In our spray gun the paint needle runs through a cross pin carried by the trigger's fork. When the trigger swings, the pin pushes a collar on the needle backwards.

From the gun's middle plane, the fork's 1.5 mm cheeks have their outer faces at 11 mm. The left eye is round, 7.1 mm. The right eye is the same but cut off by a flat 3.0 mm from its centre; the flat faces along the needle's way through the pin. The needle is 3 mm thick. Over the stroke it tilts up to 10° in the pin and shifts up to 0.4 mm off its centre. The collar is 5.9 mm across.

Worst load: 380 N from the collar. The pin goes in from the left before the needle, and must come out for service. Solvent wash; 8,000 a year.

The needle's hole governs everything else. It is 4.7 mm, which leaves 0.85 mm a side for tilt and shift, yet the 5.9 mm collar still bears on its rim.

That hole takes most of a 6.92 mm pin's section. The collar presses about 2.65 mm either side of the middle and the cheeks hold at 10.25 mm, so 190 N x 7.6 mm bends the two remaining webs to about 350 MPa. Soft 420 stainless would be at its limit; hardened, it has ample reserve. The pin is turned, cross-drilled, milled, hardened and tempered, tumbled and passivated.

If the pin turned, the hole would jam on the needle. A flat 2.9 mm from the axis, over the last 4.4 mm, fits the right eye with 0.1 mm of play and faces the same way as the hole. A 10.4 mm head stops the pin on the left. A bought E-clip in a 5 mm groove holds it on the right, with 0.4 mm of float.

CAD program (FreeCAD, mm):

```python
"""Drive pin. z runs to the right along the pin from the left cheek's outer face, so the gun's middle plane is at z = 11; +x points back along the needle's hole."""

import FreeCAD as App
import Part
from FreeCAD import Vector

DRIVE_D = 7
SHEET = 1.5
TRIGGER_HALF = 11
PIN_GRIP = 2 * TRIGGER_HALF + 0.4
NEEDLE_HOLE_D = 4.7
DRIVE_FLAT = 2.9
DRIVE_FLAT_FROM = 2 * TRIGGER_HALF - SHEET - 0.3

HEAD_D = 10.4
GROOVE_D = 5
GROOVE_WIDTH = 0.8
SHANK_R = (DRIVE_D - 0.08) / 2
PIN_END = PIN_GRIP + 2.2

# Turned pin with its head, retaining groove and end chamfers
profile = Part.makePolygon([
    Vector(0, 0, -2.2),
    Vector(HEAD_D / 2 - 0.3, 0, -2.2),
    Vector(HEAD_D / 2, 0, -1.9),
    Vector(HEAD_D / 2, 0, 0),
    Vector(SHANK_R, 0, 0),
    Vector(SHANK_R, 0, PIN_GRIP),
    Vector(GROOVE_D / 2, 0, PIN_GRIP),
    Vector(GROOVE_D / 2, 0, PIN_GRIP + GROOVE_WIDTH),
    Vector(SHANK_R, 0, PIN_GRIP + GROOVE_WIDTH),
    Vector(SHANK_R, 0, PIN_END - 0.3),
    Vector(SHANK_R - 0.3, 0, PIN_END),
    Vector(0, 0, PIN_END),
    Vector(0, 0, -2.2),
])
pin = Part.Face(profile).revolve(Vector(0, 0, 0), Vector(0, 0, 1), 360)

# Needle hole across the shank
needle_hole = Part.makeCylinder(
    NEEDLE_HOLE_D / 2, 2 * DRIVE_D, Vector(-DRIVE_D, 0, TRIGGER_HALF), Vector(1, 0, 0)
)

# Drive flat on the +x side of the end
drive_flat = Part.makeBox(
    5, 20, PIN_END - DRIVE_FLAT_FROM, Vector(DRIVE_FLAT, -10, DRIVE_FLAT_FROM)
)

result = pin.cut(needle_hole).cut(drive_flat)
Part.show(result)
```
